- Closes a bearing bore in a robot's wrist and keeps the bearing from being pushed out.
- Bearing: 10 × 19 × 5 mm. Its outer face is the datum, distances outwards.
- The 19 mm bore runs on from 0 to 7 mm, with a 0.5 mm chamfer at its mouth. A recess of 28 mm diameter then runs from 7 to 17 mm, where the aluminium housing's surface is.
- The shaft's end is flush with the datum and turns at up to 5,000 rpm with the inner ring.
- A mitre gear pushes the bearing outwards with about 76 N at peak.
- Grease must stay in; dust and cutting spatter must stay out.
- Nothing may stand above the housing's surface.
- Make 300 a year.

The cap must press on the outer ring only. A plug of 18.97 mm diameter and 7 mm length fills the bore down to the bearing. Its inner face is relieved to 15 mm diameter, 2 mm deep, so inner ring and shaft turn freely while the rim holds the outer ring.

A 26 mm flange, 3 mm thick, seats on the recess's floor and sets the depth. It stays 7 mm below the surface.

There is no room for screws in the 28 mm recess, and 76 N doesn't ask for them. The plug is bonded with retaining compound. The 0.5 mm chamfers on its end and at the bore's mouth leave 6 mm of its length, so the bond covers π × 19 × 6 = 358 mm², which gives 0.2 MPa. The 0.03 mm slip fit leaves room for the compound, and the bond seals as well.

Aluminium grows with the housing as the wrist warms. The piece is turned from bar, with the relief bored from the plug's end.

CAD program (CadQuery, mm):

```python
"""Bearing cap."""

import cadquery as cq

SLIP = 0.03
LEAD_IN = 0.5

flange = (
    cq.Workplane("XY", origin=(0, 0, 7))
    .circle(26 / 2)
    .extrude(3)
    .edges()
    .chamfer(LEAD_IN)
)

spigot = (
    cq.Workplane("XY")
    .circle((19 - SLIP) / 2)
    .extrude(7)
    .faces("<Z")
    .edges()
    .chamfer(LEAD_IN)
)

cap_relief = cq.Workplane("XY").circle(15 / 2).extrude(2)

result = flange.union(spigot).cut(cap_relief)
```
